Between the 270 °C heater block of a 3D printer's hot end and its heat sink at about 60 °C, this part carries the nozzle and guides 1.75 mm filament, while passing as little heat as it can. Heights on the common vertical axis, from the nozzle's tip, are: nozzle's upper face, with a 2 mm bore, 11.5 mm; top of the heater block, tapped M6 right through, 16.5 mm; underside of the heat sink, tapped M6 for 12 mm, 19.5 mm; floor of the sink's socket, where a PTFE liner of 4 mm with a 2 mm bore arrives through a 4.1 mm hole, 33.5 mm. Molten nylon must not leak at either end, a snagged nozzle can be pushed sideways at its tip with the Y drive's peak of 125 N, and 600 are needed a year.

Low heat flow calls for a thin neck, and the snagged nozzle tries to bend it. Titanium grade 5 suits both: it conducts poorly and stays strong when hot.

The neck fills the 3 mm gap between block and sink, 3.8 mm across with a 2 mm bore. It passes 0.0067 × 8.2 × 210 / 3 = 3.8 W; stainless steel would pass more than twice that. At its upper end 125 N × 19.5 mm / 4.97 mm³ gives 490 MPa, below the roughly 600 MPa that the alloy bears even at 270 °C.

Both ends seal by face pressure. The nozzle tightens against the lower end, 5 mm inside the block. Above the upper thread a plain 4.8 mm pilot, 3 mm long, passes the end of the tapped thread and seats on the socket's floor.

The bore matches liner and nozzle at 2 mm, so filament meets no step. The part is turned from bar.

CAD program (FreeCAD, mm):

```python
"""Heat break; z runs up from its lower end, which lies 11.5 above the nozzle's tip."""

import FreeCAD as App
import Part
from FreeCAD import Vector

BREAK_Z = 11.5
SINK_Z = 19.5
HOT_THREAD = 6
THREAD_LEAD = 0.6
MELT_BORE = 2
BREAK_THREADS, SINK_SOCKET = ((0, 5), (SINK_Z - BREAK_Z, 19)), 14
UP = Vector(0, 0, 1)


def turned(profile):
    """Revolves a half section of (diameter, z) points about z."""
    points = [Vector(d / 2, 0, z) for d, z in profile]
    face = Part.Face(Part.makePolygon(points + points[:1]))
    return face.revolve(Vector(0, 0, 0), UP, 360)


bore = MELT_BORE

neck_d, pilot, seat, (_, hot), (cold, top) = 3.8, HOT_THREAD - 2 * THREAD_LEAD, SINK_Z + SINK_SOCKET - BREAK_Z, *BREAK_THREADS
# The pilot is screwed tight against the floor of the heat sink's socket, and the nozzle against the lower end
result = turned([(bore, 0), (pilot, 0), (HOT_THREAD, THREAD_LEAD), (HOT_THREAD, hot), (neck_d, hot), (neck_d, cold), (HOT_THREAD, cold),
                 (HOT_THREAD, top - THREAD_LEAD), (pilot, top), (pilot, seat), (bore, seat)])
Part.show(result)
```
